Design the sheet for the outer ring of a servo motor's stator. It closes the magnetic circuit round a star of twelve teeth and holds the stator in its housing. All sizes are from the motor's axis.

The teeth are 6 mm wide, 30° apart, and end at 34.32. The coils on them have flat backs, square to the tooth, at 33.35. The ring is pushed on along the axis after the coils are in place. Outside is an aluminium housing with a 75.00 bore, which can be heated for assembly and runs near 100 °C.

A 2 mm pin in the housing must set the angle. Its tip's centre is 36.46 out along one tooth's centre line and 1.62 clockwise of it; the pin points 12° clockwise of that line.

Peak torque is 7.17 N m, the field alternates at 250 Hz, and 76 sheets match the star's 38 mm. That makes 4.56 million a year.

A field at 250 Hz calls for thin insulated sheets: M400-50A, 0.5 mm, which makes 38 mm from 76. Each is stamped, with bore and rim cut in one compound die so that they run true to each other.

The rim is 75.09 ±0.045, so it is 0.045 to 0.135 tight in a 75.00 bore. When the hot housing loosens that grip, the pin still holds the angle.

Each tooth enters a notch 6.1 wide, 0.05 clear on either side. The notch's floor is at 34.3, 0.02 tight on the tooth's end, which closes the magnetic joint. Between notches, flats at 33.4 clear the coils by 0.05.

A tooth's flux splits two ways, so the ring needs about half the tooth's width: it is 2.98 at its thinnest between teeth. The pin's groove lies behind a tooth, where little flux runs round the ring, and leaves 1.9 mm of steel. Corners have a 0.25 mm punch radius.

The model, in CadQuery:

```python
"""Stator yoke sheet."""

from math import cos, pi, sin

import cadquery as cq

FRAME = 80
SLOTS = 12
SHEET_T = 0.5
STATOR_D = 75
SHRINK_FIT = 0.09
YOKE_FLAT = 33.4
TOOTH_W = 6
TOOTH_END = 34.3
PUNCH_R = 0.25
FIRST_TOOTH = 102  # angle in the housing of the tooth beside the pin, which points to 90; in the sheet this tooth lies on X
CLOCK_PIN_AT, CLOCK_PIN_D, CLOCK_PIN_L, CLOCK_PLAY = (-4.5, -6), 2, 4, 0.05  # place along the motor (not used here) and across it, diameter, length in from the housing's outside, play a side
TOOTH_PLAY = 0.05


def yoke_bore():
    """The yoke's bore: a flat behind each coil, and in it a notch for the tooth."""
    half = pi / SLOTS
    corner_r = YOKE_FLAT / cos(half)
    corners = [
        (corner_r * cos(half * (2 * k + 1)), corner_r * sin(half * (2 * k + 1)))
        for k in range(SLOTS)
    ]
    notches = (
        cq.Workplane("XY")
        .polarArray(TOOTH_END - 1, 0, 360, SLOTS)
        .rect(2, TOOTH_W + 2 * TOOTH_PLAY)
        .extrude(SHEET_T)
    )
    return (
        cq.Workplane("XY")
        .polyline(corners)
        .close()
        .extrude(SHEET_T)
        .union(notches)
        .edges("|Z")
        .fillet(PUNCH_R)
    )


def clock_groove():
    """The groove in the yoke's rim that takes the housing's pin."""
    x, half, floor = CLOCK_PIN_AT[1], CLOCK_PIN_D / 2 + CLOCK_PLAY, FRAME / 2 - CLOCK_PIN_L - 0.1
    return (
        cq.Workplane("XY")
        .transformed(rotate=(0, 0, -FIRST_TOOTH))
        .center(x, floor + 1)
        .rect(2 * half, 2)
        .extrude(SHEET_T)
        .edges("|Z")
        .fillet(PUNCH_R)
    )


result = (
    cq.Workplane("XY")
    .circle((STATOR_D + SHRINK_FIT) / 2)
    .extrude(SHEET_T)
    .cut(yoke_bore())
    .cut(clock_groove())
)
```
